We need an idler gear that carries the drive from a motor pinion to a brush gear in a pool robot.

It runs on a fixed HDPE bush, 31.3 mm across at the flange and 31.0 mm at the far end. Datum is the flange's face, on the bush's axis. The wheel's hub begins 12.7 mm outboard of it, and that's all the length there is.

Pinion and brush gear have 18 teeth each, module 1.5, 20° pressure angle, on centres 40.5 mm from the axis and 198° apart. Their teeth run from 4 to 12 mm outboard. At 12 mm the brush gear has a flange 33.3 mm across, which reaches over your teeth.

The pinion brings 0.8 N m at 110 rpm in either direction, and 2.3 times that in a jam. Pool water with fine grit is the only lubricant. Two per robot, 60,000 a year.

The centres fix the teeth: 40.5 mm at module 1.5 means 54 teeth together, so this gear has 36 and turns at 55 rpm. The teeth are 7 mm wide, not 8, which leaves 1 mm to the brush gear's flange.

The tooth force is 0.8 N m / 13.5 mm = 59 N. Over 7 mm of width that bends the teeth with about 15 MPa, and 34 MPa in a jam. Acetal takes this, needs no grease in water and runs well on HDPE.

An idler's two tooth forces nearly add up on the bush, to about 120 N. I make the hub 12.2 mm long, well beyond the teeth, so the pressure is about 0.3 MPa and the gear can't tilt much. The bore has 0.4 mm of play and tapers with the bush, so draft costs no fit.

It's injection moulded. A recess leaves a 2.5 mm web and a rim of similar thickness, which helps the gear shrink round.

CAD program (CadQuery, mm):

```python
"""Bridge gear. z points outboard along the bush's axis; z = 0 is the inner face of the teeth, 4 mm outboard of the bush flange's face."""

import math
import cadquery as cq

WALL = 2.5
FINE_DRAFT = 0.6  # on ribs, bosses and bores
LEAD_IN = 0.6  # chamfer at the mouth of a bore
HALF_BODY = 160


def polar(radius, degrees):
    return radius * math.cos(math.radians(degrees)), radius * math.sin(math.radians(degrees))


MODULE, PRESSURE_ANGLE, BACKLASH, GEAR_W = 1.5, 20, 0.3, 8
BRIDGE_TEETH = 36
GEAR_X = 165.5  # inner face of the teeth, from the robot's middle
BUSH_STEP = 14
BUSH_BRIDGE_D = 31
RUNNING_PLAY = 0.4


def slope(degrees):
    return math.tan(math.radians(degrees))


def post(diameter, start, end, draft=FINE_DRAFT):
    """A boss or a core pin: it has that diameter at end, and widens toward start."""
    height = abs(end - start)
    cone = cq.Solid.makeCone(
        diameter / 2 + height * slope(draft), diameter / 2, height,
        cq.Vector(0, 0, start), cq.Vector(0, 0, end - start),
    )
    return cq.Workplane(obj=cone)


def lead_in(diameter, face, depth, angle=45):
    """The chamfer at a bore's mouth; depth has the sign of the way in."""
    past = math.copysign(0.1, depth)
    return post(diameter - 0.2 * slope(angle), face - past, face + depth + past, angle)


def gear_outline(teeth):
    """Involute teeth, one of them on x."""
    pitch = MODULE * teeth / 2
    base = pitch * math.cos(math.radians(PRESSURE_ANGLE))
    root, tip = pitch - 1.25 * MODULE, pitch + MODULE

    def involute(r):
        a = math.acos(base / r)
        return math.tan(a) - a

    def half(r):
        return math.degrees((math.pi * MODULE - BACKLASH) / (4 * pitch) + involute(pitch) - involute(max(r, base)))

    start, step = max(root, base), 360 / teeth
    middle = (start + tip) / 2
    outline = cq.Workplane("XY")
    for k in range(teeth):
        foot = polar(root, k * step - half(root))
        outline = outline.lineTo(*foot) if k else outline.moveTo(*foot)
        if root < base:
            outline = outline.lineTo(*polar(start, k * step - half(start)))
        outline = (
            outline
            .threePointArc(polar(middle, k * step - half(middle)), polar(tip, k * step - half(tip)))
            .lineTo(*polar(tip, k * step + half(tip)))
            .threePointArc(polar(middle, k * step + half(middle)), polar(start, k * step + half(start)))
        )
        if root < base:
            outline = outline.lineTo(*polar(root, k * step + half(root)))
    return outline.close()


hub = (HALF_BODY + 1.7 - GEAR_X, HALF_BODY + BUSH_STEP - 0.1 - GEAR_X)
result = (
    gear_outline(BRIDGE_TEETH)
    .extrude(GEAR_W - 1)
    .cut(post(MODULE * BRIDGE_TEETH - 8.6, -1, GEAR_W - 1 - WALL))
    .union(post(BUSH_BRIDGE_D + 5.2, hub[1], hub[0]))
    .cut(post(BUSH_BRIDGE_D + RUNNING_PLAY, *hub))
    .cut(lead_in(BUSH_BRIDGE_D + RUNNING_PLAY, hub[0], LEAD_IN))
)
```
